Background: a hexagon shaft in a toy gearbox, 2.9 mm across flats and 3.35 over its corners, carries one gear that must turn faster than the shaft. The sleeve gives that gear a round journal.

- The gear is acetal, 7.5 mm long, with a 4.32 mm bore. It needs 0.2 to 0.5 mm of end play.
- It pushes sideways with up to 9 N and turns about 400 rpm faster than the shaft.
- On each side a plastic part is loose on the shaft. Both must stop against this part, so it may not creep along the shaft.
- The maker can press it on against a gauge before packing.
- Children handle the shaft while building the kit.
- 50,000 a year.

One small ring has to be both journal and shoulder, so it must grip the shaft by itself. The bore is 3.3 mm, 0.05 less than the shaft's corners, and presses on with no other fastening. A 0.2 mm chamfer at one end leads the corners in.

The outside is 4.2 mm, which leaves a 0.45 mm wall and 0.12 mm of running play in the gear. Pressure is only 9 / (4.2 x 7.5) = 0.3 MPa. At 7.8 mm long, the sleeve stands 0.3 mm longer than the gear, so the parts beside it can't clamp the gear.

Such a thin wall must be round and hold a press fit, so I turn it from brass bar in one chucking and tumble off the burrs. C360 cuts fast and is smooth against acetal. It contains lead, however, and children handle this part, so a lead-free grade must replace it before sale.

The model, in CadQuery:

```python
"""Sleeve."""

import cadquery as cq

SLEEVE_D, SLEEVE_BORE, SLEEVE_L, SLEEVE_EDGE, SLEEVE_LEAD_IN = 4.2, 3.3, 7.8, 0.1, 0.2  # the maker presses it to its place against a gauge; it is the shoulder of the loose plastic parts on both sides

sleeve = (
    cq.Workplane("XY")
    .circle(SLEEVE_D / 2)
    .extrude(SLEEVE_L)
    .faces(">Z")
    .edges()
    .chamfer(SLEEVE_EDGE)
    .faces(">Z")
    .workplane(origin=(0, 0, SLEEVE_L))
    .hole(SLEEVE_BORE)
    .faces(">Z")
    .edges(cq.selectors.RadiusNthSelector(0))
    .chamfer(SLEEVE_LEAD_IN)
)

result = sleeve
```
